- This part is the curved wall of a centrifugal blower's housing. It gathers the air from the wheel and leads it up to the outlet.
- Datum: the wheel's axis, seen from the inlet side.
- The wheel is 170 mm across and 62 mm wide, with 36 forward-curved blades, and turns at 2800 rpm.
- Two flat side plates, 74 mm apart, close the housing and are joined to this part's edges.
- The outlet faces up and meets a flange 172.8 mm above the axis. Its inside runs from 62.9 to 157.1 mm right of the axis.
- Flow is 0.106 m³/s at up to 730 Pa.
- Room: 240 mm from the axis to either side and below.
- The air is at 10 to 35 °C and has passed only a coarse filter; an H14 filter follows. Nobody touches or wipes the part in daily use.
- Yearly need: 800.

Air leaves the wheel all round, so the channel has to widen on its way to the outlet. The wall's outer face stands 104 mm above the axis, then 122 at the left, 140 below and 158 at the right: 18 mm more each quarter turn. Large arcs join these sides.

At the tongue, where the spiral begins, the wall comes within 12 mm of the wheel and is rounded at 10 mm. The 36 blades pass it 36 x 2800 / 60 = 1680 times a second, so a sharper or closer edge is louder.

The outlet measures 94.2 x 74 mm inside, so the air leaves at 0.106 / 0.00697 = 15 m/s.

All this is one strip of 0.91 mm sheet, 74 mm wide, laser-cut and rolled from the tongue outward in ever wider arcs. The tongue itself bends the other way, and at 10 mm too tightly for common rolls, so it is formed round a bar. Its straight edges meet the flat side plates. Galvanised steel will do, because the H14 filter comes later and no one wipes the part.

CAD program (CadQuery, mm):

```python
"""Scroll wrapper."""

from math import radians, tan
import cadquery as cq

SKIN = 0.91
SHEET = 1.21
CHEEK_T = SHEET
Z_DECK = 540
Z_FAN = 316
SCROLL_W = 74
SCROLL_TOP = 104
SCROLL_GROWTH = 18
TONGUE_AT, TONGUE_ANGLE, TONGUE_R = 62, 35, 10
CONNECTOR_H = 50
SCROLL_NECK = Z_DECK - CONNECTOR_H - CHEEK_T - Z_FAN


def volute(grow=0):
    """Corners and radii of the scroll, from the tongue's side of the outlet round to the other; each quarter is one step wider."""
    top, back, bottom, side = (SCROLL_TOP + k * SCROLL_GROWTH + grow for k in range(4))
    first, second, third, fourth = (SCROLL_TOP + (k - 0.5) * SCROLL_GROWTH + grow - 3 for k in range(4))
    shoulder = (first + 3) * tan(radians(TONGUE_ANGLE / 2)) - SCROLL_GROWTH / 2
    tongue = TONGUE_AT - grow
    return [
        (tongue, SCROLL_NECK),
        (tongue, top - (tongue - shoulder) * tan(radians(TONGUE_ANGLE)), max(TONGUE_R - grow, 3)),
        (shoulder, top, first - 10 + SKIN),
        (-back, top, second + SKIN),
        (-back, -bottom, third + SKIN),
        (side, -bottom, fourth + SKIN),
        (side, SCROLL_NECK),
    ]


def scroll(grow=0):
    """The solid scroll, with its corners rounded."""
    points = volute(grow)
    body = cq.Workplane("XY").polyline([p[:2] for p in points]).close().extrude(SCROLL_W)
    for x, y, r in points[1:-1]:
        body = body.edges(cq.selectors.NearestToPointSelector((x, y, SCROLL_W / 2))).fillet(r)
    return body


# the skin lies inside the volute and is open at the neck
wrapper = scroll().cut(scroll(-SKIN))

result = wrapper
```
